An omni wheel carries two rows of free rollers, and its centre piece joins both rows to the drive shaft. Measured from the wheel's middle plane, each row is a pair of 4.5 mm plates that meet 15.5 mm out. The plates have a 26 mm bore and three 4.5 mm holes on a 17 mm radius, for M4 x 20 screws put in from outside; one row is turned 60 degrees against the other. Between the rows, the rollers leave a radius of 22 mm free. The shaft is 14.98 mm across, with a 5 x 5 x 25 mm key centred on the middle plane and standing 2 mm out. A 19 mm spacer presses on one end and a 24 mm washer on the other, each 20 mm from the middle. The wheel bears up to 300 N and passes 4.6 Nm. It runs indoors, and 900 are needed a year.

Both rows need a shoulder to sit against and a spigot to centre on, so the hub is a drum with a spigot at each end. The drum is 22 mm long, which puts its faces exactly under the inner plates. Its 42 mm diameter stays 1 mm inside the space the rollers leave. The spigots are 25.9 mm across and 9 mm long, two plates deep, and end level with the plates, 40 mm apart.

I turn it from 6061-T6 bar from both sides and broach a 5 mm keyway through. At 4.6 Nm the key presses with 4,600 / 7.5 = 613 N. Over 2 mm of height and 20 mm of straight length that is 15 MPa, which aluminium bears easily. Over the keyway the spigot still has 3 mm of wall.

Six M4 threads go right through the drum. The rows are staggered, so each uses every other hole, and opposing screws never meet. A 20 mm screw passes 9 mm of plate and engages 11 mm.

The part in FreeCAD (millimetres):

```python
"""Wheel hub."""

import FreeCAD as App
import Part
from FreeCAD import Vector

ROW = 15.5
CHEEK_T = 4.5
HUB_D, HUB_SPIGOT, HUB_SCREW_R = 42, 26, 17
HUB_HALF, DRUM_HALF = ROW + CHEEK_T, ROW - CHEEK_T
KEY = 5
KEYWAY_TO = 9.8
BEARING_BORE = 15


def round_steps(*points):
    """The half section of a turned piece from (diameter, z) points, to revolve about z."""
    corners = [Vector(d / 2, 0, z) for d, z in points]
    return Part.Face(Part.makePolygon(corners + corners[:1]))


HUB_SPIGOT_D = HUB_SPIGOT - 0.1
HUB_END = [(HUB_SPIGOT_D - 1, HUB_HALF), (HUB_SPIGOT_D, HUB_HALF - 0.5), (HUB_SPIGOT_D, DRUM_HALF), (HUB_D, DRUM_HALF)]
HUB_MOUTH = [(BEARING_BORE + 1, HUB_HALF), (BEARING_BORE, HUB_HALF - 0.5)]

half = [*HUB_MOUTH[::-1], *HUB_END]
hub = round_steps(*half, *[(d, -z) for d, z in reversed(half)]).revolve(Vector(0, 0, 0), Vector(0, 0, 1), 360)
keyway = Part.makeBox(KEY, KEYWAY_TO, 2 * HUB_HALF, Vector(-KEY / 2, 0, -HUB_HALF))
screw = Part.makeCylinder(2, 2 * DRUM_HALF, Vector(HUB_SCREW_R, 0, -DRUM_HALF))
screws = [screw.rotated(Vector(0, 0, 0), Vector(0, 0, 1), 30 + 60 * i) for i in range(6)]
hub = hub.cut([keyway, *screws])

result = hub
Part.show(result)
```
